Small iron covers are pushed in a touching row along a channel, and must not ride up over each other. Design the strip that holds them down on each side of the last 235 mm; we need 40 a year.

Take heights from the table and widths from the channel's middle. The bed's top is at 24 mm and its outer edge at 22. The channel's wall is at 7.35. Covers are 14.6 wide and their rims reach 23.8 high. The push can reach 100 N if the row jams.

A plastic plate 11.6 wide and a punch 11.5 across come down between the two strips. The bed has M4 threads 14 from the middle, at 20, 42, 65, 126 and 208 mm from the exit end. At some of them, 6 mm plates will lie flat on the strip and share its screws.

The strip has to reach over the cover's edge and still let the plate through. With its inner edge 6 mm from the middle, it laps the cover by 1.3 mm and leaves a 12 mm gap, 0.2 mm a side for the plate. Its outer edge is flush with the bed, which makes it 16 mm wide with the threads on its centre line. The covers run 0.2 mm below it.

It is milled from C45 as a plain bar, 235 x 16 x 5 mm. All five holes are countersunk, so heads lie flush wherever no plate covers them. At 5 mm thick there is still about 2.8 mm of steel under each countersink. Nothing on the bar is handed, so the same piece serves both sides.

The model, in FreeCAD:

```python
"""Exit strip.

Heights (z) are from the table. y = 0 is the strip's own centre line, which lies 14 from the channel's middle; its exit end is at x = -360.
"""

import FreeCAD as App
import Part
from FreeCAD import Vector

DOWN = Vector(0, 0, -1)
FLAT_HEAD = 2.24  # head diameter of a countersunk screw, in thread diameters
SCREW_D, SCREW_L, SCREW_CLEAR = 4, 12, 4.5

BED_H = 24
TRACK_END, TRACK_JOINT = -360, -125
STRIP_W, STRIP_T = 16, 5
TRACK_H = BED_H + STRIP_T
SEAT_HOLES, STOP_HOLE = (-318, -295), -234
STRIP_HOLES = (-340, *SEAT_HOLES, STOP_HOLE, -152)


def clear(points):
    """Clearance holes, with a countersink for the flat heads."""
    r = SCREW_CLEAR / 2
    lead_in = (FLAT_HEAD * SCREW_D - SCREW_CLEAR) / 2
    tools = []
    for point in points:
        tools.append(Part.makeCylinder(r, SCREW_L + 1, point, DOWN))
        tools.append(Part.makeCone(r + lead_in, r, lead_in, point, DOWN))
    return tools


strip = Part.makeBox(TRACK_JOINT - TRACK_END, STRIP_W, STRIP_T, Vector(TRACK_END, -STRIP_W / 2, BED_H))
for tool in clear([Vector(x, 0, TRACK_H) for x in STRIP_HOLES]):
    strip = strip.cut(tool)

result = strip.removeSplitter()
Part.show(result)
```
